Two identical jaws, one turned half round about the vertical, swing in an air gripper and carry the user's fingers. Design one for 40,000 a year. Datum: hinge axis along y, finger up z, gripper centre toward -x.
- Hinge: greased 3.97 mm hardened pin.
- Side guidance: a slot 9.975 mm wide, centred on y = 0.
- Drive: a 5.96 mm roller at x = -15, y = 0.05 to 3.35, moving vertically from z = 4.3 to -1.5. It pushes with up to 114 N upward and 96 N downward, reacted at the finger screws.
- Near the roller, the other jaw fills the -y side, a wall stands at y = 3.5, and a floor travels with the roller, 7.8 mm below its axis.
- Swing: 16 degrees out, 5.7 in.
- User's finger: two M4 screws along x, at z = 15 and 24.
- Room: tip below z = 35; slot floor at z = -8.

The shape combines an offset arm, a fork and a finger with cross threads. At 40,000 a year I mould it in metal powder, 420 stainless, then tap, harden and grind only the sides, fork and bore.

The arm is 3 mm thick and centred at y = 1.7, so it stays 0.2 mm on its own side of the middle. Its fork is 6 mm wide and open at the end, so the jaw slides onto the roller from the side. The lower prong, 2.5 mm high at its worst section, sees just under 100 MPa, which hardened 420 carries easily.

The finger is 7.2 mm thick and 9.92 wide. Its 4.00 mm bore runs directly on the pin; a bush would leave about 1.1 mm of wall. Pockets from both sides thin its solid middle to a 3.6 mm web for sintering, with 8 mm bosses round the M4 threads. The finger's outline is drafted half a degree from a parting along the arm's middle.

CAD program (CadQuery, mm):

```python
"""Jaw."""

import cadquery as cq

M4 = (4, 0.7, 3.3)
EDGE = 0.3  # broken edges, countersinks and lead-ins
FINE_EDGE = 0.2
SLOT_W = 10
PIN_D = 4
FINGER_T, FINGER_L, JAW_W = 7.2, 29, SLOT_W - 0.08
HEEL, HEEL_R, FINGER_R = 5.3, 3, 0.5
LEAD, LEAD_ANGLE = 0.35, 30  # lead-in round both sides of the finger
FINGER_HOLES_Z = (15, 24)  # M4 threads for the user's fingers
POCKET_W, POCKET_TOP, POCKET_R, WEB_T, BOSS_D, HUB_D = 4.3, 27.4, 0.3, 3.6, 8, 9
MARK_D, MARK_DEPTH, WEB_MARK_Z = 2.4, 0.3, 8  # ejector pads on the bosses and the web
ARM_L, ARM_H, ARM_T, ARM_Y, ARM_R, GUSSET, ROOT_R = 17.5, 11.4, 3, 1.7, 1.5, 3.3, 0.6
FORK_W, FORK_X, FORK_LEAD, ARM_FOOT = 6, 14, 0.4, 3.6
DRAFT, POCKET_DRAFT = 0.5, 1
PARTING = cq.Plane.named("XZ", origin=(0, ARM_Y, 0))  # the jaw's mould parts along the middle of the arm


def pocket_core():
    """What the mould leaves hollow in the finger's -y side, round the two bosses and the hub."""
    core = (
        cq.Workplane("XZ", origin=(0, -(SLOT_W / 2 + 1), 0))
        .center(0, POCKET_TOP / 2)
        .rect(POCKET_W, POCKET_TOP)
        .extrude(-(SLOT_W / 2 + 1 - WEB_T / 2), taper=POCKET_DRAFT)
    )
    hub = cq.Workplane("XZ").circle(HUB_D / 2).extrude(SLOT_W, taper=POCKET_DRAFT)
    bosses = (
        cq.Workplane("YZ", origin=(-FINGER_T / 2, 0, 0))
        .pushPoints([(0, z) for z in FINGER_HOLES_Z])
        .circle(BOSS_D / 2)
        .extrude(FINGER_T)
    )
    return core.cut(hub).cut(bosses).edges("not <Y").fillet(POCKET_R)


def jaw_moulding(width, fork_w, bore_d):
    """The moulded shape of a jaw; its sides, fork and pivot bore are ground to size."""
    # arm with its gusset
    arm = (
        cq.Sketch()
        .polygon([
            (-ARM_L, -ARM_H / 2), (0, -ARM_FOOT), (0, (ARM_H + FINGER_T) / 2 + GUSSET),
            (-FINGER_T / 2 - GUSSET, ARM_H / 2), (-ARM_L, ARM_H / 2), (-ARM_L, -ARM_H / 2),
        ])
        .vertices("not >X")
        .fillet(ARM_R)
    )
    jaw = (
        cq.Workplane("XZ", origin=(0, ARM_Y + ARM_T / 2, 0))
        .placeSketch(arm)
        .extrude(ARM_T)
        .edges("(<Y or >Y) and (not >X)")
        .fillet(EDGE)
    )

    # blend all round its root, on a pad just inside the finger
    pad_t = FINGER_T / 2 - 0.1
    jaw = jaw.union(
        cq.Workplane(origin=(-pad_t, ARM_Y, FINE_EDGE - HEEL))
        .box(pad_t, ARM_T + 3 * ROOT_R, FINGER_L, centered=(False, True, False))
    )
    pad = jaw.faces("|X").filter(lambda face: face.innerWires()).val()
    jaw = jaw.newObject(pad.innerWires()[0].Edges()).fillet(ROOT_R)

    # fork, with a lead-in for the roller
    fork = cq.Workplane("XZ", origin=(-ARM_L, ARM_Y + ARM_T, 0))
    jaw = jaw.cut(fork.slot2D(2 * (ARM_L - FORK_X) + fork_w, fork_w).extrude(2 * ARM_T))
    fork = cq.Workplane("XZ", origin=(-ARM_L, ARM_Y + ARM_T, 0))
    jaw = jaw.cut(fork.polygon(4, fork_w + 2 * FORK_LEAD).extrude(2 * ARM_T))

    # finger, drafted both ways from the parting
    finger = (
        cq.Sketch()
        .polygon([
            (-FINGER_T / 2, -HEEL), (FINGER_T / 2, -HEEL), (FINGER_T / 2, FINGER_L),
            (-FINGER_T / 2, FINGER_L), (-FINGER_T / 2, -HEEL),
        ])
        .vertices("<X or >Y")
        .fillet(FINGER_R)
        .reset()
        .vertices(">X and <Y")
        .fillet(HEEL_R)
    )
    for amount in (JAW_W / 2 - LEAD + ARM_Y, ARM_Y + LEAD - JAW_W / 2):
        jaw = jaw.union(cq.Workplane(PARTING).placeSketch(finger).extrude(amount, taper=DRAFT))
    lead = LEAD + (width - JAW_W) / 2
    for flank, amount in (("<Y", lead), (">Y", -lead)):
        jaw = jaw.faces(flank).wires().toPending().extrude(amount, taper=LEAD_ANGLE)

    # a pocket in each side, and the ejector pads in one
    core = pocket_core()
    jaw = jaw.cut(core).cut(core.mirror("XZ"))
    for across, heights in ((BOSS_D, FINGER_HOLES_Z), (WEB_T, [WEB_MARK_Z])):
        jaw = jaw.cut(
            cq.Workplane("XZ", origin=(0, MARK_DEPTH - across / 2, 0))
            .pushPoints([(0, z) for z in heights])
            .circle(MARK_D / 2)
            .extrude(2 * MARK_DEPTH)
        )

    # pivot bore
    for side in (-1, 1):
        plane = cq.Plane((0, side * width / 2, 0), (1, 0, 0), (0, side, 0))
        jaw = (
            jaw.copyWorkplane(cq.Workplane(plane))
            .pushPoints([(0, 0)])
            .cskHole(bore_d, PIN_D + 2 * EDGE, 90, width / 2)
        )
    return jaw


jaw = jaw_moulding(JAW_W, FORK_W, PIN_D)
for side in (-1, 1):
    plane = cq.Plane((side * FINGER_T / 2, 0, 0), (0, side, 0), (side, 0, 0))
    jaw = (
        jaw.copyWorkplane(cq.Workplane(plane))
        .pushPoints([(0, z) for z in FINGER_HOLES_Z])
        .cskHole(M4[0], M4[0] + 2 * EDGE, 90, FINGER_T / 2)
    )

result = jaw
```
